In a hand-cranked telephone generator this part carries the crank, drives the gear's hub through a cross pin, and slides 3 mm outward to work a switch.

Positions at rest, in mm from the generator's middle, crank side positive:
- It turns and slides in an 8 mm bush from −42 to −36, and in the hub's 8 mm bore from 29.5 to 57.5.
- An insulating tip, with a 3.95 mm peg 5 mm long, is glued into the inner end and seats at −43.
- A collar is placed by a screw with a 2.5 mm dog, at 9.5.
- A hardened 3 mm pin, 20 mm long, crosses the axis at 54.6.
- The crank's boss has an 8 mm socket from 76 to 84, then an M6 thread 11 mm deep. It must tighten against a shoulder.
- Loads: 4 N·m, and 100 N sideways at 129.2.

A thousand a year.

The side load bends the shaft most at the cross-pin hole: 100 × 74.6 = 7,460 N·mm on a drilled section of about 21 mm³, or 350 MPa. Plain mild steel would yield, so it is 42CrMo4 bar, tempered as sold and yielding above 650 MPa. It is turned, drilled and nickelled.

The bores are stock reamer sizes, so the running play comes off the shaft, which is 7.93 mm. It ends at −43, and with 3 mm of travel still fills 4 mm of the bush.

The shoulder is at 84. Beyond it a relief 4.7 mm in diameter lets the boss seat, and the M6 thread ends at 93. The full diameter inside the boss's socket steadies that thin neck.

A blind 2.55 mm hole takes the collar screw's dog, so the collar can't be set wrongly. The 2.98 mm cross hole grips the pin. The end hole is 4 mm wide and 6 mm deep, leaving room for glue.

The part in FreeCAD (millimetres):

```python
"""Crank shaft."""

from math import sqrt

import FreeCAD as App
import Part
from FreeCAD import Vector

M6_RELIEF = (4.7, 1.3)
RUN, PLAY = 0.07, 0.05  # off a shaft that runs (pressing a bush in takes 0.025 of it), and added to the hole for the dog
SNUG = 0.02
SHAFT_D = 8
GEAR_Y = 46
GEAR_W = 6
HUB_Y = 29.5
BOSS_L = 5.5
NOTCH = 5
HUB_L = GEAR_Y + GEAR_W + BOSS_L - HUB_Y
CROSS_D = 3
CROSS_Y = HUB_Y + HUB_L - NOTCH + CROSS_D / sqrt(2)
SPRING_L = 16
COLLAR_L = 8
DOG_D = 2.5
DOG_FLOOR = 2.2
COLLAR_Y = HUB_Y - SPRING_L - COLLAR_L
SHAFT_END = 43
TIP_D = 4
TIP_DEPTH = 6
CRANK_Y = 98
SOCKET_L = 22
SOCKET_DEPTH = 8
CRANK_THREAD_L = 9
SHOULDER_Y = CRANK_Y - SOCKET_L + SOCKET_DEPTH

body = Part.makeCylinder((SHAFT_D - RUN) / 2, SHAFT_END + SHOULDER_Y, Vector(0, 0, -SHAFT_END))
relief = Part.makeCylinder(M6_RELIEF[0] / 2, M6_RELIEF[1], Vector(0, 0, SHOULDER_Y))
thread = Part.makeCylinder(
    6 / 2, CRANK_THREAD_L - M6_RELIEF[1], Vector(0, 0, SHOULDER_Y + M6_RELIEF[1])
)
tip_hole = Part.makeCylinder(TIP_D / 2, TIP_DEPTH, Vector(0, 0, -SHAFT_END))
shaft = body.fuse(relief).fuse(thread).cut(tip_hole)

dog_hole = Part.makeCylinder(
    (DOG_D + PLAY) / 2,
    SHAFT_D,
    Vector(DOG_FLOOR, 0, COLLAR_Y + COLLAR_L / 2),
    Vector(1, 0, 0),
)
cross_hole = Part.makeCylinder(
    (CROSS_D - SNUG) / 2,
    2 * SHAFT_D,
    Vector(-SHAFT_D, 0, CROSS_Y),
    Vector(1, 0, 0),
)

result = shaft.cut(dog_hole).cut(cross_hole)
Part.show(result)
```
